This deck carries a delivery robot's load bay, with 10 kg in it, 526 mm above the floor. From its centre, y rearward, 20 mm square posts pass at (±112, −122) and (±162, 48). Angles beneath hold it by M5 screws at (±112, −148) and (±162, 22), and a panel props it on M4 at (±76, 149). On top it takes the bay's tub on M3 at (±90, −60 and 100), uprights on M4 at (±187, ±9), door rollers on M4 at (±104, 148) and (175, −47), and a circuit board on M3 at (±55, −120 and −172). Two 8 mm aerial studs at (±162, −72), a 12 mm drain at (147, 111) and a cable grommet for a 28 mm hole at (−84, −128) pass through. The shell's inside radius is 199 at the rear and 207 elsewhere. Weight this high harms stability. 2,000 a year.

Nearly every neighbour wants only a flat seat and a hole, so one laser-cut disc of galvanised steel serves them all. At 196 mm radius it stays 3 mm inside the shell at the rear, where the shell comes closest.

Between the front angles and the rear panel the span is about 297 mm. The 98 N load in the middle gives 7.3 N m, and 3.04 mm sheet bears that at about 19 MPa, even across the windows. So there is material to spare. Four windows of 72 × 84 mm under the tub's floor take out 0.57 kg, and leave a cross of webs 18 and 16 mm wide.

The thickness holds six turns of an M3 thread, so tub and board screw straight in. The uprights' M4 screws carry more, and get clinch nuts in 5.4 mm holes. The post openings are 20.6 mm square, so the deck slides down over all four posts at once.

CAD program (CadQuery, mm):

```python
"""Bay deck."""

import math
import cadquery as cq

SIDES = (1, -1)  # left, right


def sin(degrees):
    return math.sin(math.radians(degrees))


def cos(degrees):
    return math.cos(math.radians(degrees))


def from_front(r, angle):
    """A point of the plan, so many degrees from the front toward the left."""
    return (r * sin(angle), -r * cos(angle))


def from_rear(r, angle):
    return from_front(r, 180 - angle)


def grid(dx, dy, x=0, y=0):
    return [(x + i * dx / 2, y + j * dy / 2) for i in SIDES for j in SIDES]


CLEAR = {3: 3.4, 4: 4.5, 5: 5.5, 6: 6.6, 8: 9}  # ISO 273 medium
CLINCH_HOLE = {3: 4.2, 4: 5.4, 5: 6.4}
THIN = 1.52
DECK_T = 3.04
WALL = 3
SERVICE_Y = 166
DOOR_R = 196
BAY_R = 196
DOOR_BOARD_Y = -146
DOOR_BOARD_HOLES = grid(110, 52, y=DOOR_BOARD_Y)
FRAME_POST, FRAME_POSTS = 20, [(s * x, y) for x, y in ((112, -122), (162, 48)) for s in SIDES]
ANGLE_HOLE = 16
BATTEN_HOLES = grid(2 * 187, 2 * 9)
LINER_SCREWS = grid(180, 160, y=20)
TRUNK_HOLE = (-84, -128)
TRUNK_HOLE_D = 28
BAY_WINDOW, BAY_WINDOWS = (72, 84, 12), grid(90, 100, y=20)
ANTENNAS = [(s * 162, -72) for s in SIDES]
SERVICE_SCREWS = [(s * 76, SERVICE_Y - 17) for s in SIDES]
DRAIN_AT = from_rear(184, 53)
DRAIN_HOLE = 13
ARC_R = DOOR_R - WALL - 0.2 - THIN
ROLLER_D = 20
ROLLERS = [from_rear(ARC_R - ROLLER_D / 2 - 0.3, a) for a in (-35, 35, 105)]
DECK_ANGLE_HOLES = [(x, y - FRAME_POST / 2 - ANGLE_HOLE) for x, y in FRAME_POSTS]


def rounded_openings(width, height, radius, points):
    return (
        cq.Workplane("XY")
        .pushPoints(points)
        .rect(width, height)
        .extrude(DECK_T)
        .edges("|Z")
        .fillet(radius)
    )


deck = (
    cq.Workplane("XY")
    .circle(BAY_R)
    .extrude(DECK_T)
    .cut(rounded_openings(FRAME_POST + 0.6, FRAME_POST + 0.6, 1.5, FRAME_POSTS))
    .cut(rounded_openings(*BAY_WINDOW, BAY_WINDOWS))  # under the liner's floor, to save weight high up
)

deck = (
    deck.faces(">Z")
    .workplane(origin=(0, 0, DECK_T))
    .pushPoints([TRUNK_HOLE]).hole(TRUNK_HOLE_D)
    .pushPoints(ANTENNAS).hole(8.4)
    .pushPoints([DRAIN_AT]).hole(DRAIN_HOLE)
    .pushPoints(DECK_ANGLE_HOLES).hole(CLEAR[5])
    .pushPoints(ROLLERS + SERVICE_SCREWS).hole(CLEAR[4])
    .pushPoints(BATTEN_HOLES).hole(CLINCH_HOLE[4])
    .pushPoints(LINER_SCREWS + DOOR_BOARD_HOLES).hole(3)
)

result = deck
```
